Between the tank of a grease pump and its pump chamber lies a fixed perforated plate. Stirring blades press stiff grease through it. It also has to hold down the O-ring that seals the tank. Heights count from the pump body's top face, radii from the shaft's axis.

- **Pump body:** chamber of radius 94.5, then a flat land out to 105.4 with six M6 threads on radius 100.
- **O-ring:** 4 mm cord in a chamfer outside that land, its middle at radius 109.3, lying against the tank neck's bore of 222.
- **Shaft:** 30 across, turning through the plate.
- **Above:** the blades' hub turns at height 6, and their lowest edges pass at 8.2.
- **Below:** a feed vane turns, its top at −10.5.

The plate goes in from above, through the neck. In the cold the blades may push down with 0.7 kN in all. Yearly need: 300.

One flat disc does both jobs: its middle lets grease through and its rim presses on the O-ring. It is laser-cut from 3 mm S235, deburred so that no edge nicks the cord, and zinc-plated. With 300 a year, 75 holes on the laser cost less than a punching tool.

- **Diameter 221:** drops through the 222 neck with 0.5 all round, and reaches past the middle of the O-ring's cord.
- **Holes of 14:** four rings of 9, 16, 22 and 28. Together they open 75 × 154 = 11,500 mm², or 41% of the chamber's area. The outer ring ends at radius 91, so none of these holes lies over the body's land.
- **Webs:** at least 4 wide, more than the sheet's thickness.
- **Bore 33:** 1.5 clear of the turning shaft.

Low button-head screws stay under the blades. How far the plate bows under cold grease is to be tested; the vane is 10.5 below it.

The part in build123d (millimetres):

```python
"""Partition."""

from math import cos, radians, sin
from build123d import *

CLEARANCE = {4: 4.5, 5: 5.5, 6: 6.6, 8: 9}
PARTITION_SCREW_R = 100
PARTITION_THREAD = (6, 15)
PARTITION_D, PARTITION_BORE, PARTITION_T = 221, 33, 3
PARTITION_HOLE, PARTITION_RINGS = 14, ((30, 9), (48, 16), (66, 22), (84, 28))  # radius and count


def polar(r, angle, z=0):
    return Vector(r * cos(radians(angle)), r * sin(radians(angle)), z)


def circle(count, start=0):
    return [start + 360 * k / count for k in range(count)]


PARTITION_SCREWS = [polar(PARTITION_SCREW_R, a) for a in circle(6)]

with BuildPart() as partition:
    with BuildSketch():
        Circle(PARTITION_D / 2)
        Circle(PARTITION_BORE / 2, mode=Mode.SUBTRACT)
        for r, count in PARTITION_RINGS:
            with PolarLocations(r, count):
                Circle(PARTITION_HOLE / 2, mode=Mode.SUBTRACT)
        with Locations(*PARTITION_SCREWS):
            Circle(CLEARANCE[PARTITION_THREAD[0]] / 2, mode=Mode.SUBTRACT)
    extrude(amount=PARTITION_T)

result = partition.part
```
